Wires run through a turning tube in a robot joint and twist as it turns, up to a full turn each way. At the tube's Ø18 mouth they must be gripped one by one, so that the twist never reaches their plugs, and the wires' pull is into the tube. The harness arrives with plugs already fitted. The same piece serves three joints: two pass two wires of Ø2.8 and two of Ø1.6, the third passes six of Ø1.6. The place is dry and closed, with the tube's rim Ø20 wide. The arm is built 800 times a year.

Finished plugs cannot be threaded through tight holes, so the piece is a soft bung with a slit from each hole to its edge: the wires are laid in sideways. Pushing the bung into the tube narrows the slits but doesn't close them: the bore takes 1.9 mm off the bung's girth, about 0.24 mm from each 0.6 mm slit. The tube's wall then keeps the wires from slipping out. EPDM, moulded, is soft enough for both.

There are eight holes on a Ø10 circle, two of 2.2 mm and six of 1.3 mm, each about 0.8 of its wire. That covers both harnesses with one mould; unused holes stay empty.

The body is Ø18.6, so the Ø18 bore squeezes it by 0.3 mm all round. A Ø20 brim, 0.8 mm thick, stops on the tube's rim, and the wires' pull only seats it harder. The brim is hollowed in the middle, where the wires bend away. A slimmer nose starts the bung into the bore.

The model, in CadQuery:

```python
"""Large output clamp. In the tube's mouth: its brim seats on z = 0, and z points into the tube. The harness twists between this clamp and another beyond the tube's far end, and lies still from them to its plugs."""

import cadquery as cq

EDGE = 0.3  # broken edge
LEAD = 0.5  # lead-in
HEAVY_D, CORE_D = 2.8, 1.6  # the power cores up to the elbow; those beyond it, and the twisted cables of bus and stop


class LARGE:
    """Base, shoulder and elbow joints."""

    # motor 76 x 26 on its shaft
    tube_bore_r = 9
    # brake, encoders, heat sink and board
    board_hole_r = 10
    core_r, cores = 5, ("minus", "stop", "bus", "plus 1", "plus 2", "minus 1", "minus 2", "plus")  # in turn round a clamp


CORES = {"plus": HEAVY_D, "minus": HEAVY_D, "plus 1": CORE_D, "plus 2": CORE_D,
         "minus 1": CORE_D, "minus 2": CORE_D, "bus": CORE_D, "stop": CORE_D}
CLAMP_LENGTH, CLAMP_BRIM, CLAMP_SQUEEZE, PINCH, SLIT = 7, 0.8, 0.3, 0.8, 0.6


def clamp_dish(s):
    """The cores bend away over this hollow in the brim."""
    rim_r = s.core_r + 2.2
    return (
        cq.Workplane("XZ")
        .polyline([(0, -CLAMP_BRIM), (rim_r, -CLAMP_BRIM), (rim_r - CLAMP_BRIM, 0), (0, 0)])
        .close()
        .revolve(360, (0, 0), (0, 1))
    )


s = LARGE
bore_r = s.tube_bore_r
seat = CLAMP_LENGTH - 1

r, nose_r = bore_r + CLAMP_SQUEEZE, s.tube_bore_r - LEAD
clamp = (
    cq.Workplane("XZ")
    .polyline([
        (0, -CLAMP_BRIM), (bore_r + 1, -CLAMP_BRIM), (bore_r + 1, 0), (r, 0),
        (r, seat - LEAD), (r - LEAD, seat), (nose_r, seat),
        (nose_r, CLAMP_LENGTH - EDGE), (nose_r - EDGE, CLAMP_LENGTH), (0, CLAMP_LENGTH),
    ])
    .close()
    .revolve(360, (0, 0), (0, 1))
    .cut(clamp_dish(s))
)

for i, core in enumerate(s.cores):
    angle = (i + 0.5) * 360 / len(s.cores)
    opening = (
        cq.Workplane("XY", origin=(0, 0, -CLAMP_BRIM))
        .moveTo(s.core_r, 0)
        .circle(round(PINCH * CORES[core], 1) / 2)
        .extrude(CLAMP_BRIM + CLAMP_LENGTH)
        .union(
            cq.Workplane("XY", origin=(0, 0, -CLAMP_BRIM))
            .moveTo(s.core_r + s.board_hole_r / 2, 0)
            .rect(s.board_hole_r, SLIT)
            .extrude(CLAMP_BRIM + CLAMP_LENGTH)
        )
    )
    clamp = clamp.cut(opening.rotate((0, 0, 0), (0, 0, 1), angle))

result = clamp
```
